We need the base half of the housing for an angled, locking mains cord connector, 200,000 a year, indoor, flame retardant. Origin: middle of the mating face; x across, y rearward, z toward the cord.

- **Connector head:** neck 22.8 wide, z -8.6 to 7.4, behind a shoulder ending at y 19.8. Side keys reach x ±13.3 at y 31 to 34.5, z -3.7 to 0.7; latches reach ±12.2 at y 22.8 to 26.2, z -6.5 to -5. Its rear end, y 45.4, pushes back during plugging.
- **Cover:** seam at z -1.5, rising at 45° from y 52 to 58, then upright. Two 2.6x16 screws pass through (±9.7, 55, 1.5) at 45°, heads 9.3 above, on cups 1.4 thick. A locating lip on each side, x ±11.8 to ±12.5, reaches 1.2 below the seam from y 36.5 to 50.
- **Cord:** 6 to 10 mm, leaving at y 58, z 20. A clamp bar on parallel 2.6x13 screws, through (±7.6, 58.1, 7.4), holds 100 N.
- **Release collar:** rails z -7.2 to -5, tips x ±12.6, y 19.8 to 30.8. They slide back 3.6, then stop against 100 N.

The shell has to hold head, cord and screws while the cover is off, so everything that takes load is moulded into it.

- **Process:** flame-retardant PA6, tough enough for screws that form their own thread. Walls are 1.8 mm. It is drawn along the 45° screws, so all four bosses come straight out of the mould; two slides form the side features.
- **Head:** key notches with 0.2 mm play take the cord's pull, and windows take the latches. Two 1.2 mm ribs stand 0.2 mm behind the head's rear end and back it up during plugging.
- **Collar:** the rail grooves end at y 34.4, which gives the 3.6 mm stop. Their floors leave 0.8 mm of wall. A bevel on the rim spreads the rails as they snap in.
- **Bosses:** 5.2 mm across with 2.15 mm pilots. Half sleeves above the cover's pair keep the cores off the screws.
- **Cord:** two saddle ribs, on 3 mm centres, bed the sheath in a 5 mm radius.

The model, in FreeCAD:

```python
"""Shell."""

import FreeCAD as App
import Part
from FreeCAD import Vector
from math import radians, sin, tan

DRAFT = 0.6
PLAY = 0.1
NOSE_L = 18
BODY_Y = 19.8
NECK_END = 29
KEY_Y, KEY_END, KEY_H = 31, 34.5, 2.2  # keys across the seam carry the pull into both halves
LATCH_Y = 22.8
LATCH_END = 26.2
LATCH_H = 1.5
BODY_W, BODY_BOTTOM, BODY_R, LEAN = 27, -10.5, 3, 1.5
SEAM_Z, SEAM_Y, SEAM_CUT, SEAM_R = -1.5, 58, 6, 2.5
SEAM = [(SEAM_Y - SEAM_CUT, SEAM_Z), (SEAM_Y, SEAM_Z + SEAM_CUT)]
END_Z, END_R, SHELL_SLOPE, CORD_D = 20, 2.8, 6, 10
END_RAKE = 46  # beside the cord, the shell's end wall thickens inward along the line of draw
SHELL_CROWN, SHELL_BEND = [(NOSE_L, BODY_BOTTOM), (58.8, BODY_BOTTOM), (70, 0.7), (63.4, 24)], 13
WALL, CORD_LAND, LIP_T, LIP_H, LIP_Y, LIP_END = 1.8, 1.2, 0.8, 1.2, 36.5, 50
SCREW_X = 9.7
SCREW_SEAT = 9.3
BOSS_D = 5.2
PILOT_D = 2.15
PILOT_DEPTH = 8.2
CLEARANCE_D = 2.9
CUP_T = 1.4
DIAGONAL = App.Placement(
    Vector(0, SEAM_Y - SEAM_CUT / 2, SEAM_Z + SEAM_CUT / 2), App.Rotation(Vector(1, 0, 0), 45)
)
COLLAR_GAP = 0.2
RAIL_X, RAIL_TOP, RAIL_H, RAIL_END = 12.6, -5, 2.2, 30.8
STROKE = 3.6
CAGE_L = 5.4
BULKHEAD = 1.6
BARRIER = 1.2
BAY_L = CAGE_L + 2 * PLAY
STAGGER = 8
LIVE_Y = NECK_END + BULKHEAD + BAY_L / 2
EARTH_Y = LIVE_Y + STAGGER  # nearest the cord, so that the earth core has slack
CARRIER_END = EARTH_Y + BAY_L / 2 + BARRIER
STOP_PITCH, STOP_T, STOP_H = 6.8, 1.2, 2.7  # ribs behind the carrier take the pins' push
CLAMP = App.Placement(DIAGONAL.multVec(Vector(0, 6.4, 2)), DIAGONAL.Rotation)  # in the bend, beyond the housing screws
CLAMP_X, CLAMP_PILOT_DEPTH, SADDLE_R, SADDLE_DEPTH, SADDLE_T, SADDLE_PITCH = 7.6, 11, 5, 3, 1, 3
SHELL_Y = BODY_Y + 2 * PLAY
GROOVE_END, GROOVE_Z = RAIL_END + STROKE, (RAIL_TOP - RAIL_H - PLAY, RAIL_TOP + PLAY)
SIDES = (-1, 1)


def rounded(points, radius, corners):
    """A wire through the points, rounded at the corners with the given indices."""
    points = [Vector(*p) for p in points]
    edges, start = [], points[0]
    for i in range(1, len(points) - 1):
        corner = points[i]
        if i not in corners:
            edges.append(Part.LineSegment(start, corner).toShape())
            start = corner
            continue
        back = (points[i - 1] - corner).normalize()
        ahead = (points[i + 1] - corner).normalize()
        half = back.getAngle(ahead) / 2
        first = corner + back * (radius / tan(half))
        last = corner + ahead * (radius / tan(half))
        middle = corner + (back + ahead).normalize() * (radius / sin(half) - radius)
        edges.append(Part.LineSegment(start, first).toShape())
        edges.append(Part.Arc(first, middle, last).toShape())
        start = last
    edges.append(Part.LineSegment(start, points[-1]).toShape())
    return Part.Wire(edges)


def prism(points, direction):
    """The polygon through the points, extruded."""
    outline = [Vector(*p) for p in points]
    return Part.Face(Part.makePolygon([*outline, outline[0]])).extrude(direction)


def pair(part, plane):
    """The part and its twin, half a turn apart about the plane's normal."""
    both = Part.Compound([part, part.rotated(Vector(0, 0, 0), Vector(0, 0, 1), 180)])
    both.Placement = plane
    return both


def elbow(wall=0):
    """The outer form of the shell, or the room within its wall; it runs on past the seam."""
    rim, floor = BODY_BOTTOM + 12.8, BODY_BOTTOM + wall
    half = lambda z: BODY_W / 2 - wall + (z - SEAM_Z) * tan(radians(LEAN))
    land, slope = (0.4 * wall, END_RAKE) if wall else (0, SHELL_SLOPE)
    end = App.Placement(Vector(0, SEAM_Y, END_Z - land), App.Rotation(Vector(1, 0, 0), -slope))
    corners = [(half(rim), rim), (half(floor), floor), (-half(floor), floor), (-half(rim), rim)]
    section = rounded([(x, NOSE_L, z) for x, z in [*corners, corners[0]]], BODY_R - wall, (1, 2))
    path = rounded([(0, y, z) for y, z in SHELL_CROWN], SHELL_BEND, (1, 2))
    beyond = Part.makeBox(4 * BODY_W, 4 * BODY_W, BODY_W, Vector(-2 * BODY_W, -2 * BODY_W, 0))
    beyond.Placement = end
    body = path.makePipeShell([section], True, False, 1).cut(beyond)

    normal = end.Rotation.multVec(Vector(0, 0, 1))
    end_face = next(
        f
        for f in body.Faces
        if isinstance(f.Surface, Part.Plane) and f.Surface.Axis.cross(normal).Length < 1e-5
    )
    edges = sorted(end_face.Edges, key=lambda e: e.CenterOfMass.y)
    return body.makeFillet(END_R - wall, edges[1:])


def cord_way():
    """The cord's trough from its opening through the shell's end wall, along the back of the bend."""
    back = Vector(0, *SHELL_CROWN[2]) - Vector(0, *SHELL_CROWN[3])
    circle = Part.makeCircle(CORD_D / 2, Vector(0, SEAM_Y, END_Z - CORD_LAND))
    mouth = Part.Face(Part.Wire([circle]))
    trough = mouth.extrude(back * (1 / 3))
    return mouth.extrude(Vector(0, 0, 2 * CORD_LAND)).fuse(trough)


draw = tan(radians(DRAFT))
bosses = ((DIAGONAL, SCREW_X, PILOT_DEPTH), (CLAMP, CLAMP_X, CLAMP_PILOT_DEPTH))
stop_y, stop_z = CARRIER_END + 2 * PLAY, BODY_BOTTOM + WALL + STOP_H

# The cord's saddle, bosses, and the carrier's stops
top, foot = SADDLE_T / 2, SADDLE_T / 2 + 13 * draw
ribs = [
    prism(
        [
            (-CLAMP_X, y - top, -0.3),
            (-CLAMP_X, y + top, -0.3),
            (-CLAMP_X, y + foot, -13.3),
            (-CLAMP_X, y - foot, -13.3),
        ],
        Vector(2 * CLAMP_X, 0, 0),
    )
    for y in (-SADDLE_PITCH / 2, SADDLE_PITCH / 2)
]
cord = Part.makeCylinder(
    SADDLE_R, 2 * SADDLE_PITCH, Vector(0, -SADDLE_PITCH, SADDLE_R - SADDLE_DEPTH), Vector(0, 1, 0)
)
inside = Part.Compound([rib.cut(cord) for rib in ribs])
inside.Placement = CLAMP
for plane, x, depth in bosses:
    boss = Part.makeCone(BOSS_D / 2 + 13 * draw, BOSS_D / 2, 13, Vector(x, 0, -13))
    inside = inside.fuse(pair(boss, plane))
for s in SIDES:
    stop = [(stop_y, BODY_BOTTOM), (stop_y + 5.3, BODY_BOTTOM), (stop_y + 0.6, stop_z), (stop_y, stop_z)]
    stop_x = s * STOP_PITCH / 2 - STOP_T / 2
    inside = inside.fuse(prism([(stop_x, y, z) for y, z in stop], Vector(STOP_T, 0, 0)))

seam_side = [(SHELL_Y, -15), (SHELL_Y, SEAM_Z), *SEAM, (SEAM_Y, 25), (75, 25), (75, -15), (SHELL_Y, -15)]
seam_side = Part.Face(rounded([(-BODY_W, y, z) for y, z in seam_side], SEAM_R, (2, 3)))
shell = elbow().cut(elbow(WALL)).common(seam_side.extrude(Vector(2 * BODY_W, 0, 0)))

# Notches for the keys of the nose
key_end, key_top = KEY_END + 2 * PLAY, SEAM_Z + KEY_H + 2 * PLAY
shell = shell.cut(
    prism(
        [
            (-BODY_W, KEY_Y, SEAM_Z - KEY_H),
            (-BODY_W, key_end, SEAM_Z - KEY_H),
            (-BODY_W, key_end, SEAM_Z),
            (-BODY_W, KEY_END - 1.1 * KEY_H, key_top),
            (-BODY_W, KEY_Y, key_top),
        ],
        Vector(2 * BODY_W, 0, 0),
    )
)
shell = shell.cut(cord_way()).fuse(inside.common(elbow(WALL / 2)))

lip_y, lip_end, lip_z = LIP_Y - 0.3, LIP_END + 0.3, SEAM_Z - (LIP_H + 0.2)
for s in SIDES:
    # Rebate for the cover's lip
    lip_x = s * (BODY_W / 2 - WALL + LIP_T + PLAY)
    shell = shell.cut(
        prism(
            [
                (lip_x, lip_y, SEAM_Z),
                (lip_x, lip_end, SEAM_Z),
                (lip_x, lip_end, lip_z),
                (lip_x, lip_y + 1.5 * (LIP_H + 0.2), lip_z),
            ],
            Vector(-s * WALL, 0, 0),
        )
    )
    # Groove for the collar's rail, and the bevel that leads it over the rim
    floor = s * (RAIL_X - COLLAR_GAP)
    shell = shell.cut(
        prism(
            [
                (floor, BODY_Y, GROOVE_Z[0]),
                (s * BODY_W, BODY_Y, GROOVE_Z[0]),
                (s * BODY_W, BODY_Y, GROOVE_Z[1]),
                (floor, BODY_Y, GROOVE_Z[1]),
            ],
            Vector(0, GROOVE_END - BODY_Y, 0),
        )
    )
    shell = shell.cut(
        prism(
            [
                (floor, BODY_Y, SEAM_Z),
                (floor + s * WALL, BODY_Y, SEAM_Z),
                (floor + s * WALL, BODY_Y, SEAM_Z - 1.2 * WALL),
            ],
            Vector(0, KEY_Y - BODY_Y, 0),
        )
    )

# Windows for the nose's latches
window_y, window_z = LATCH_Y - 0.2, RAIL_TOP - LATCH_H
shell = shell.cut(
    Part.makeBox(
        2 * BODY_W,
        LATCH_END + 0.2 - window_y,
        GROOVE_Z[1] - window_z,
        Vector(-BODY_W, window_y, window_z),
    )
)

# Half sleeves keep the cores off the screws and carry the cover's cups
sleeve_h = SCREW_SEAT - CUP_T
sleeve_x = SCREW_X + 0.7
screw = Vector(SCREW_X, 0, 0)
sleeve = (
    Part.makeCone(BOSS_D / 2, BOSS_D / 2 - sleeve_h * draw, sleeve_h, screw)
    .cut(Part.makeCone(CLEARANCE_D / 2, CLEARANCE_D / 2 + sleeve_h * draw, sleeve_h, screw))
    .common(
        prism(
            [
                (0, -BOSS_D, 0),
                (sleeve_x, -BOSS_D, 0),
                (sleeve_x - sleeve_h * draw, -BOSS_D, sleeve_h),
                (0, -BOSS_D, sleeve_h),
            ],
            Vector(0, 2 * BOSS_D, 0),
        )
    )
)
shell = shell.fuse(pair(sleeve, DIAGONAL))
for plane, x, depth in bosses:
    pilot = Part.makeCone(PILOT_D / 2 - depth * draw, PILOT_D / 2, depth, Vector(x, 0, -depth))
    shell = shell.cut(pair(pilot, plane))

result = shell.removeSplitter()
Part.show(result)
```
